This is the top of a drone motor's spinning bell: it joins shaft, magnet ring and propeller. We build 2,400 motors a year.

Heights are from the upper bearing's inner ring, whose top face your part clamps; its shoulder is 17 mm across. The shaft has a 13.04 mm press seat and, from +10 up, a 15.9 mm head. The steel magnet ring, 104 mm outside and 100.6 inside, ends at 0. The propeller hub sits at +10 on four M4 screws, 11 mm either way from the axis.

Standing parts below: bearing carrier up to 0 within 18 mm radius, windings up to -1 between 33 and 45, stator up to -4. The magnets, glued in the ring, turn with it and end at -4 too.

Loads are 260 N of thrust and 8.5 N m, at up to 5,180 rpm. The motor's cooling air must leave above the ring, and the finished bell must be balanced. It is always wet.

Everything here must run true, so the cap is turned from 6061-T6, with the ring's spigot and the shaft's bore cut in one chucking. Anodising protects it.

The spigot is 100.68 mm, a press fit of 0.08 in the ring, and 3.5 long, which stops 0.5 above the stator. The bore is 13 mm; thrust lifts the cap against the shaft's head, so the press fit needn't hold it. A middle boss gives the M4 threads 8 mm of depth, and its 16 mm nose lands on the bearing's ring.

Outwards the top thins from 6 mm to under 3, since mainly torque passes there. A 25 mm cutter mills twelve vents from the side, 4 mm high above the ring. The ribs between are 4.4 mm at the narrowest; 8.5 N m puts just 14 N on each. The spigot stays unbroken below them. Twelve pockets, 5 mm wide, take balancing putty from below, where spin holds it against their walls.

The model, in CadQuery:

```python
"""Rotor cap. The ring is pressed on its unbroken spigot, with retaining compound; the finished bell is balanced to G6.3 with putty in the pockets.
The brief's height 0, the top face of the upper bearing's inner ring, is z = 49 here."""

import cadquery as cq

POD_D = 104
PRESS_D = 13
HUB_D = 16
RING_TOP = 49
RING_BORE = 100.6
RING_GRIP = 0.08
VENTS, VENT_D, VENT_R, VENT_FOOT, VENT_TOP, VENT_BORE, SPIGOT_Z = 12, 25, 56, 48.5, 53, 95, 45.5
BALANCE_R, BALANCE_D, BALANCE_DEPTH = 39, 5, 1.5
CAP_RIM = 55
CAP_TOP = 59
CAP_FLAT_D = 44
CAP_BOSS_D = 42
CAP_BOSS_Z = 51
HUB_SCREW = 11


def turned(points):
    """A profile of (radius, z), revolved about z."""
    return cq.Workplane("XZ").polyline(points).close().revolve(360, (0, 0, 0), (0, 1, 0))


spigot = (RING_BORE + RING_GRIP) / 2
part = turned([(PRESS_D / 2, RING_TOP), (HUB_D / 2, RING_TOP), (HUB_D / 2, CAP_BOSS_Z), (CAP_BOSS_D / 2, CAP_BOSS_Z), (CAP_BOSS_D / 2, VENT_TOP),
               (VENT_BORE / 2, VENT_TOP), (VENT_BORE / 2, SPIGOT_Z), (spigot - 0.4, SPIGOT_Z), (spigot, SPIGOT_Z + 0.4), (spigot, RING_TOP), (POD_D / 2, RING_TOP),
               (POD_D / 2, CAP_RIM), (CAP_FLAT_D / 2, CAP_TOP), (PRESS_D / 2 + 0.3, CAP_TOP), (PRESS_D / 2, CAP_TOP - 0.3)])

vents = (
    cq.Workplane("XY", origin=(0, 0, VENT_FOOT))
    .polarArray(VENT_R, 0, 360, VENTS)
    .circle(VENT_D / 2)
    .extrude(VENT_TOP - VENT_FOOT)
)
balance_pockets = (
    cq.Workplane("XY", origin=(0, 0, VENT_TOP))
    .polarArray(BALANCE_R, 180 / VENTS, 360, VENTS)
    .circle(BALANCE_D / 2)
    .extrude(BALANCE_DEPTH)
)
hub_screws = (
    cq.Workplane("XY")
    .rarray(2 * HUB_SCREW, 2 * HUB_SCREW, 2, 2)
    .circle(2)
    .extrude(CAP_TOP + 1)
)

result = part.cut(vents).cut(balance_pockets).cut(hub_screws)
```
